- Links the outer aperture ring of a lens to the control ring inside it, through the wall between them.
- All positions are radii from the lens axis.
- Control ring: flat seat at 16.75 mm, with an M1.6 tapped hole 4.2 mm deep that opens in a 2.1 mm countersink.
- Wall: from 17 to 20.5 mm, with an arc slot 2.9 mm wide that the part must pass without touching.
- Aperture ring: from 20.5 to 21.8 mm, with a slot 2.6 mm wide along the axis, which drives the part. A fixed sleeve begins at 21.9 mm.
- Fitted from outside through the arc slot, before the aperture ring goes on.
- Carries only the friction of the iris blades; the stops are elsewhere.
- 10,000 a year, one in each lens.

Screw and driving pin are one piece, because there is no room to fix a separate pin once the iris is in the wall. I head it from C10C wire, roll the thread and blacken it.

The plain head is 2.5 mm across: 0.05 mm a side in the driving slot, for little lost motion, and 0.2 mm a side in the arc slot. It is 5 mm long and ends at radius 21.75 mm. That fills nearly the whole depth of the aperture ring and stays 0.15 mm inside the fixed sleeve.

Under the head a shoulder pulls down on the flat, on a ring 0.2 mm wide outside the countersink, and keeps the pin square. The M1.6 thread is 2.5 mm long; the countersink clears its last turns next to the shoulder. A driver slot 0.5 mm wide and 0.7 mm deep lies in the outer end, the only end that can be reached.

The part in OpenSCAD (millimetres):

```openscad
// Drive screw. z = 0 is the shoulder, on the flat 16.75 from the lens axis; z points away from that axis.

$fn = 96;

SMALL_EDGE = 0.2;
M1_6 = 1.6;
DRIVE_D = 2.5;
DRIVE_L = 5;
DRIVE_THREAD_L = 2.5;
DRIVER_W = 0.5;
DRIVER_DEPTH = 0.7;
HEAD_EDGE = 0.1;

eps = 0.01;

module thread() {
    rotate_extrude()
        polygon([
            [0, -DRIVE_THREAD_L],
            [M1_6 / 2 - SMALL_EDGE, -DRIVE_THREAD_L],
            [M1_6 / 2, -DRIVE_THREAD_L + SMALL_EDGE],
            [M1_6 / 2, eps],
            [0, eps]
        ]);
}

module head() {
    rotate_extrude()
        polygon([
            [0, 0],
            [DRIVE_D / 2, 0],
            [DRIVE_D / 2, DRIVE_L - HEAD_EDGE],
            [DRIVE_D / 2 - HEAD_EDGE, DRIVE_L],
            [0, DRIVE_L]
        ]);
}

module slot() {
    translate([0, 0, DRIVE_L])
        cube([2 * DRIVE_D, DRIVER_W, 2 * DRIVER_DEPTH], center = true);
}

difference() {
    union() {
        head();
        thread();
    }
    slot();
}
```
